The fork turns about a welding robot's forearm line, x, and carries the tilting hand on a cross axis, y. From the crossing of the two, its own reducer ends at x = −310 mm, with a 108 face, a 56 × 4 pilot and six M8 threads on a 90 circle, ±43, ±68, ±115° from y, and a 6 mm dowel that stands out 8 mm, 42 mm from the centre towards −y. The hand is 100 wide, and its tail sweeps a radius of 105. It hangs in a reducer with a 116 body and a 144 flange seated at y = +74, and in an 80 × 100 × 10 bearing from y = −56 to −66. Belts between y = −68 and −101 link the hand to cross shafts at x = −250 and −190, driven by mitre gears in oil on the forearm line. Those gears run in a 30 × 47 × 9 bearing from x = −295 to −304 and a 20 × 32 × 7 one from −145 to −138. The hand tilts ±119°, and 1.5° further on it meets 25 × 35 buffers with M6 studs. Six M8 screws on a 156 circle, at ±z and 14° to each side, hold the wrist to the forearm; with the fork at zero, they and their driver pass through its back and along it. Two spring pins find the zeros: one screws into the left cheek with M10 at x = −96, the other sits on the forearm over the fork's collar at x = −323.5. Peak torques are 450 N·m about x and 410 about y. Spatter falls on it. 1,500 a year.

Gears in oil, dry belts and three bearing seats have to keep their places under 450 N·m, so one stiff body holds them all. It is sand cast in A356 round a core and milled from four sides. The two M6 threads for the buffers slant 30.5° from x, one up and one down, so the work is tilted for them.

The cheeks stand 106 mm apart, 3 mm clear of the hand on each side. The gap ends at x = −135, 30 mm behind the tail's sweep. The right cheek grows into a long belt case, open to the side so that belts and pulleys go in from there. Its 17 mm rim takes ten M5 cover threads.

Behind the belts is a dowelled seat for the cross shafts' bearing block, which closes the gear chamber. Bearing bores are 0.014 mm under size for a press fit. Aluminium outgrows steel, so the 100 bore lets go when it is some 15 °C warmer: retaining compound holds the outer rings as well. The six M8 heads bear on washers 20 mm ahead of the reducer's face, because A356 is soft. Long straight holes from the gap let a driver reach them. Even on washers, these class 12.9 screws press with some 260 MPa at full preload, and A356 in T6 yields at about 200. So they must be tightened to 20 kN only: 20,000 / 113 mm² is 177 MPa, and with a friction of 0.15 the joint still holds 6 × 20 kN × 0.15 × 45 mm = 810 N·m against the peak of 450.

The model, in CadQuery:

```python
"""Wrist fork. Axis 4 is the forearm line, x, and axis 5 the hand's cross axis, y; the origin is where they cross."""

import math
import cadquery as cq

FOREARM_LENGTH = 820
RANGES = {5: (-119, 119)}
OVERRUN = 1.5  # degrees from the end of a range to its buffer
BUFFERS = {5: dict(d=25, high=35, stud=6)}
STOCK, DRAFT, EDGE = 3, 1.5, 0.5
PITCH = {4: 0.7, 5: 0.8, 6: 1, 10: 1.5, 18: 1.5}
CLEARANCE = {8: 9}
HEAD = {8: 13}
WASHER = {8: (15, 1.6)}  # captive and hardened: at full preload an M8 bears on the aluminium with about 220 MPa in class 10.9, and 260 in the 12.9 used here
DOWEL_L = {6: 16}  # ISO 8734, m6 in H7
SLOT_PLAY, SLOT_FLOAT = 0.02, 1  # a dowel that only clocks sits in a slot: over its size across, and each way along
BEARINGS = {6804: (20, 32, 7), 6816: (80, 100, 10), 6906: (30, 47, 9)}
TIGHT = 0.007
HOUSED = {size: outside - 2 * TIGHT for size, (_, outside, _) in BEARINGS.items()}
REDUCER = {  # built to the robot maker's order, not from a catalogue
    4: dict(carrier=108, pilot=56, out_bolts=dict(count=6, m=8, circle=90, first=0)),
    5: dict(flange=144, flange_t=10, body=116, length=34, case_bolts=dict(count=12, m=5, circle=130, first=15)),
    6: dict(flange=116),
}
PILOT_H = 4
ARM_NOSE = 350
NOSE_BOLT_R = 78
NOSE_BOLT_ANGLES = (76, 90, 104, 256, 270, 284)
FORK_BACK = -310
FORK_ROWS = [  # station x, u is z, v is y
    (-305, -84, 84, -80, 84, 0, 2, 2, 2, 2),
    (-265, -73, 73, -74, 72, 0, 2.3, 2.2, 2.3, 2.2),
    (-210, -68, 68, -72, 66, 0, 2.8, 2.5, 2.8, 2.5),
    (-140, -69, 69, -74, 80, 0, 3.4, 3, 3.4, 3),
    (-70, -74, 74, -76, 86, 0, 5, 5, 5, 5),
    (0, -77, 77, -76, 82, 0, 6, 6, 6, 6),
]
CHEEK_R, CHEEK_GAP, CHEEK_Y, CROTCH_X = 80, 53, 84, -135
CASE_TAIL_R = 62
CASE_FACE_Y = -86
CASE_FLOOR_Y = -64
CASE_RIM = 17
CROSS_X = {5: -250, 6: -190}  # cross shafts
CHAMBER_R = 29
BLOCK_R = 42
SWING_W = 100
MITRE_BACK = 42
MITRE_SCREW = 34
MITRE_JOURNAL = 45
WRIST_BELT_AT = {6: 68, 5: 82}  # from the middle plane
IDLER_AT = {6: (-80, 8), 5: (-125, -13)}  # x, z of the rollers that tension the wrist belts
IDLER_HUB = 20
IDLER_THROW = 3
GAUGE_THREAD = 10
GAUGE_STUD = 10
GAUGE_REACH = {5: 13.5}
HOLDER_REACH = 38


def polar(r, angle):
    return r * math.cos(math.radians(angle)), r * math.sin(math.radians(angle))


def ring(bolts):
    return [polar(bolts["circle"] / 2, bolts["first"] + k * 360 / bolts["count"]) for k in range(bolts["count"])]


def right_face(y, x=0, z=0):
    """A face that looks towards -y: its own x is x, its own y is z."""
    return cq.Plane((x, y, z), (1, 0, 0), (0, -1, 0))


def left_face(y, x=0, z=0):
    return cq.Plane((x, y, z), (1, 0, 0), (0, 1, 0))


def front_face(x):
    """A face that looks towards +x: its own x is y, its own y is z."""
    return cq.Plane((x, 0, 0), (0, 1, 0), (1, 0, 0))


def back_face(x):
    return cq.Plane((x, 0, 0), (0, 1, 0), (-1, 0, 0))


def turned(points, plane):
    """The outline (r, z) revolved about the plane's z."""
    profile = cq.Workplane("XZ").polyline(points).close()
    return profile.revolve(360, (0, 0, 0), (0, 1, 0)).val().moved(cq.Location(plane))


def cone(plane, r, length):
    """A round boss that narrows with its draft."""
    return turned([(0, 0), (r, 0), (r - length * math.tan(math.radians(DRAFT)), length), (0, length)], plane)


def disc(plane, d, high):
    return cq.Workplane(plane).circle(d / 2).extrude(high)


def bore(floor, d, high):
    """A round seat with a broken edge, from its floor outward."""
    r = d / 2
    return turned([(0, 0), (r, 0), (r, high - EDGE), (r + EDGE + 0.2, high + 0.2), (0, high + 0.2)], floor)


def drilled(face, points, *steps):
    """Holes into the face, each in steps of (diameter, depth) that end in a drill point."""
    profile, end = [(0, 0)], 0
    for d, depth in steps:
        profile += [(d / 2, -end), (d / 2, -depth)]
        end = depth
    profile.append((0, -end - 0.3 * steps[-1][0]))
    drill = turned(profile, cq.Plane.named("XY"))
    return cq.Workplane(face).pushPoints(points).eachpoint(lambda loc: drill.moved(loc), True)


def tapped(face, points, m, depth):
    return drilled(face, points, (m, depth), (m - PITCH[m], depth + 3 * PITCH[m]))


def cross_section(station, u0, u1, v0, v1, crest, *fullness):
    """Four superellipse quarters that meet at the parting, v = 0, with draft. 2 is an ellipse, 6 nearly square."""
    edges = []
    for high, back, front in ((v0, fullness[0], fullness[2]), (v1, fullness[1], fullness[3])):
        lean, fine = min(math.tan(math.radians(DRAFT)) * abs(high), 0.15 * (u1 - u0)), []
        for k in range(401):
            c, s = math.cos(k * math.pi / 400), math.sin(k * math.pi / 400)
            reach, n = (u1 - crest, front) if c > 0 else (u0 - crest, back)
            rise = s ** (2 / n) if 0 < k < 400 else 0
            fine.append(cq.Vector(station, high * rise, crest + (reach - math.copysign(lean, reach) * rise) * abs(c) ** (2 / n)))
        run = [0]
        for a, b in zip(fine, fine[1:]):
            run.append(run[-1] + (b - a).Length)
        points = [fine[0]]
        for k in range(1, 16):
            s = run[-1] * k / 16
            i = max(j for j, length in enumerate(run) if length <= s)
            points.append(fine[i] + (fine[i + 1] - fine[i]) * ((s - run[i]) / (run[i + 1] - run[i])))
        points.append(fine[-1])
        ways = [cq.Vector(0, way * high, -lean).normalized() * (run[-1] / 16) for way in (1, -1)]
        edges.append(cq.Edge.makeSpline(points, tangents=ways, parameters=list(range(17)), scale=False))
    return cq.Wire.assembleEdges(edges)


def sculpted(rows, count):
    """A smooth body through the rows, lofted at even steps on curves that never overshoot them."""
    steps = [math.hypot(b[0] - a[0], max(abs(v - u) for u, v in zip(a[1:5], b[1:5]))) for a, b in zip(rows, rows[1:])]
    rates = [[(v - u) / h for u, v in zip(a, b)] for a, b, h in zip(rows, rows[1:], steps)]
    slopes = [rates[0], *([2 * p * q / (p + q) if p * q > 0 else 0 for p, q in zip(a, b)] for a, b in zip(rates, rates[1:])), rates[-1]]
    wires = []
    for i in range(count):
        s, k = i * sum(steps) / (count - 1), 0
        while k < len(steps) - 1 and s > steps[k]:
            s, k = s - steps[k], k + 1
        t, h = s / steps[k], steps[k]
        wires.append(cross_section(*[(1 + 2 * t) * (1 - t) ** 2 * a + t * (1 - t) ** 2 * h * p + t * t * (3 - 2 * t) * b + t * t * (t - 1) * h * q
                                     for a, b, p, q in zip(rows[k], rows[k + 1], slopes[k], slopes[k + 1])]))
    return cq.Solid.makeLoft(wires)


def buffer_seat(r, back, way):
    """A face that lies `back` beside the line at the end of axis 5's travel, `r` out along it, and looks at that line."""
    c, s = polar(1, RANGES[5][1] + OVERRUN)
    return cq.Plane((r * c - back * s, 0, way * (r * s + back * c)), (0, 1, 0), (s, 0, -way * c))


def case_outline(plane, less=0):
    """The belt case: a round end on axis 5 and a smaller one round the rear cross shaft."""
    big, small, tail = CHEEK_R - less, CASE_TAIL_R - less, CROSS_X[5]
    angle = 90 + math.degrees(math.asin((big - small) / -tail))
    (bx, by), (sx, sy) = polar(big, angle), polar(small, angle)
    return (
        cq.Workplane(plane)
        .moveTo(bx, -by)
        .threePointArc((big, 0), (bx, by))
        .lineTo(tail + sx, sy)
        .threePointArc((tail - small, 0), (tail + sx, -sy))
        .close()
    )


FORK_BOLT_POINTS = [polar(REDUCER[4]["out_bolts"]["circle"] / 2, way * angle) for way in (1, -1) for angle in (43, 68, 115)]
FORK_BOLT_X = FORK_BACK + 20
CASE_FACE = right_face(CASE_FACE_Y)
COVER_SCREWS = [*[polar(CHEEK_R - 9, a) for a in (-35, 35)], *[(CROSS_X[5] + x, z) for x, z in (polar(CASE_TAIL_R - 9, a) for a in (140, 220))],
                *[(x, side * (CHEEK_R - 9 - (CHEEK_R - CASE_TAIL_R) * x / CROSS_X[5])) for x in (-20, -110, -200) for side in (-1, 1)]]
CROSS_GAP = CROSS_X[6] - CROSS_X[5]
BLOCK_X = CROSS_X[5] + CROSS_GAP / 2
BLOCK_SEAT = right_face(-MITRE_BACK, BLOCK_X)
BLOCK_SCREWS = [(side * (CROSS_GAP / 2 + x), z) for side in (-1, 1) for x, z in (polar(35, a) for a in (-25, 25))]
BLOCK_DOWELS = [(0, -35), (0, 35)]
REDUCER_5_Y = SWING_W / 2 + REDUCER[5]["length"]
REDUCER_5_SEAT_Y = REDUCER_5_Y - REDUCER[5]["flange_t"]
CAP_X = CROTCH_X - STOCK
CAP_BOLTS, CAP_D = dict(count=4, m=4, circle=43, first=45), 54
COLLAR_R, COLLAR_L, HOLDER_4_Z = 87.5, 21, 108.5
NOTCH_4_X = ARM_NOSE - FOREARM_LENGTH + HOLDER_4_Z + HOLDER_REACH
GAUGE_5 = left_face(SWING_W / 2 + GAUGE_REACH[5], -96)
BUFFER_5_SEATS = [buffer_seat(121, REDUCER[6]["flange"] / 2 + BUFFERS[5]["high"], way) for way in (1, -1)]
FORK_OIL_PORTS = [(-232, 0), (-198, 0)]
NOSE_SPOTS = [polar(NOSE_BOLT_R, angle) for angle in NOSE_BOLT_ANGLES]
CENTRE = [(0, 0)]

# Collar over reducer 4
collar = (
    cq.Workplane("XY")
    .polyline([(FORK_BACK - COLLAR_L, 0), (FORK_BACK - COLLAR_L, COLLAR_R), (FORK_BACK + 6, COLLAR_R), (FORK_BACK + 24, 70), (FORK_BACK + 24, 0)])
    .close()
    .revolve(360, (0, 0, 0), (1, 0, 0))
    .edges(cq.selectors.NearestToPointSelector((FORK_BACK + 6, 0, 0)))
    .fillet(6)
)

# Round cheek and belt case
cheek = cone(left_face(0), CHEEK_R + 2, CHEEK_Y + STOCK)
case = cq.Solid.makeLoft([case_outline(right_face(0), -2).val(), case_outline(right_face(CASE_FACE_Y - STOCK)).val()], True)

fork = cq.Workplane(obj=sculpted(FORK_ROWS, 14)).union(collar).union(cheek).union(case)

# The gap between the cheeks, the belt room and the gear chamber
gap = cq.Workplane("XY").box(260, 2 * CHEEK_GAP, 240).edges("|Z").fillet(14).translate((CROTCH_X + 130, 0, 0))
room = gap.union(case_outline(right_face(CASE_FLOOR_Y), CASE_RIM).extrude(50))
for axis, (x, z) in IDLER_AT.items():
    room = room.cut(cone(right_face(22 - STOCK - WRIST_BELT_AT[axis], x - IDLER_THROW, z), 8.8, 22))
chamber = (
    cq.Workplane("XY")
    .polyline([(FORK_BACK - 60, 0), (FORK_BACK - 60, 82), (FORK_BACK - 8, 82), (FORK_BACK - STOCK, 76), (FORK_BACK - STOCK, 20.5), (-286, 20.5),
               (-280, CHAMBER_R), (-160, CHAMBER_R), (-154, 18.5), (-148, 18.5), (-148, 0)])
    .close()
    .revolve(360, (0, 0, 0), (1, 0, 0))
)
room = (
    room.union(disc(right_face(-20), 94, 50))
    .union(disc(left_face(20), REDUCER[5]["body"] - 2 * STOCK, CHEEK_Y + 10))
    .union(cq.Workplane(right_face(0, BLOCK_X)).slot2D(CROSS_GAP + 2 * CHAMBER_R - 3, 2 * CHAMBER_R - 3).extrude(70))
    .union(chamber)
)
for seat in BUFFER_5_SEATS:
    room = room.union(disc(seat, BUFFERS[5]["d"] + 3, 30))
fork = fork.cut(room)

# Seats of reducer 4's carrier and of the bearing behind the gears
fork = (
    fork.cut(disc(back_face(FORK_BACK), REDUCER[4]["carrier"] + 4, STOCK + 1))
    .cut(bore(back_face(FORK_BACK + PILOT_H + 1), REDUCER[4]["pilot"] + 0.04, PILOT_H + 1))
    .cut(bore(back_face(CROSS_X[5] - MITRE_JOURNAL), HOUSED[6906], BEARINGS[6906][2] + 1))
)

# Belt side
fork = (
    fork.cut(cq.Workplane(CASE_FACE).center(-116, 0).rect(410, 176).extrude(STOCK + 2))
    .cut(cq.Workplane(BLOCK_SEAT).slot2D(CROSS_GAP + 2 * BLOCK_R + 0.2, 2 * BLOCK_R + 0.2).extrude(25))
    .cut(bore(right_face(-56), HOUSED[6816], -56 - CASE_FLOOR_Y))
)
for axis, (x, z) in IDLER_AT.items():
    seat = right_face(-WRIST_BELT_AT[axis], x - IDLER_THROW, z)
    fork = fork.cut(disc(seat, IDLER_HUB + 2, STOCK + 1)).cut(tapped(seat, CENTRE, 5, 9.5))

# Reducer 5's side
fork = (
    fork.cut(disc(left_face(CHEEK_Y), 2 * CHEEK_R + 6, STOCK + 2))
    .cut(bore(left_face(REDUCER_5_SEAT_Y), REDUCER[5]["flange"] + 1, REDUCER[5]["flange_t"]))
    .cut(bore(left_face(CHEEK_GAP - 2), REDUCER[5]["body"] + 0.04, REDUCER_5_SEAT_Y - CHEEK_GAP + 2))
)

# Bearing and cap in the crotch
fork = (
    fork.cut(disc(front_face(CAP_X), CAP_D, STOCK + 1))
    .cut(disc(front_face(CAP_X - 11), 28, 11))
    .cut(bore(front_face(CAP_X - BEARINGS[6804][2]), HOUSED[6804], BEARINGS[6804][2]))
)

# Bolts and dowel to reducer 4, and ways for the nose screws
fork = (
    fork.cut(cq.Workplane(front_face(FORK_BOLT_X)).pushPoints(FORK_BOLT_POINTS).circle((WASHER[8][0] + 1) / 2).extrude(CROTCH_X - FORK_BACK - 14))
    .cut(drilled(front_face(FORK_BOLT_X + 8), FORK_BOLT_POINTS, (CLEARANCE[8], 30)))
    .cut(cq.Workplane(front_face(FORK_BACK - COLLAR_L)).pushPoints(NOSE_SPOTS).circle((HEAD[8] + 1) / 2).extrude(98.5))
    .cut(cq.Workplane(front_face(CAP_X + 6)).pushPoints([p for p in NOSE_SPOTS if p[0] < 1]).circle((HEAD[8] + 1) / 2).extrude(-66))
    .cut(cq.Workplane(front_face(FORK_BACK)).center(-42, 0).slot2D(6 + 2 * SLOT_FLOAT, 6 + SLOT_PLAY).extrude(DOWEL_L[6] / 2 + 0.5))
)

# Holes for the gear block, the covers and reducer 5
fork = (
    fork.cut(drilled(BLOCK_SEAT, BLOCK_DOWELS, (6, DOWEL_L[6] / 2 + 0.5), (5.85, DOWEL_L[6] / 2 + 1)))
    .cut(tapped(CASE_FACE, COVER_SCREWS, 5, 12))
    .cut(tapped(BLOCK_SEAT, BLOCK_SCREWS, 5, 12))
    .cut(drilled(BLOCK_SEAT, [(side * (CROSS_GAP / 2 + MITRE_SCREW), 0) for side in (-1, 1)], (7, 28)))  # for the gears' set screws
    .cut(tapped(left_face(REDUCER_5_SEAT_Y), ring(REDUCER[5]["case_bolts"]), REDUCER[5]["case_bolts"]["m"], 13))
    .cut(tapped(front_face(CAP_X), ring(CAP_BOLTS), CAP_BOLTS["m"], 8))
)

# Oil ports
fork = (
    fork.cut(cq.Workplane(left_face(64)).pushPoints(FORK_OIL_PORTS).circle(11).extrude(6))
    .cut(drilled(left_face(64), FORK_OIL_PORTS, (12, 40)))
    .cut(tapped(left_face(64), FORK_OIL_PORTS, 18, 13))
)

# Buffers of axis 5
for seat in BUFFER_5_SEATS:
    fork = fork.cut(tapped(seat, CENTRE, BUFFERS[5]["stud"], 14))

# Gauge hole of axis 5, and the cone in which axis 4's gauge pin stands lowest at the axis's zero; masked in painting
fork = (
    fork.cut(disc(GAUGE_5, 22, 25))
    .cut(tapped(GAUGE_5, CENTRE, GAUGE_THREAD, GAUGE_STUD + 4))
    .cut(drilled(left_face(COLLAR_R + 1, NOTCH_4_X), CENTRE, (6, 1.3)))
)

result = fork
```
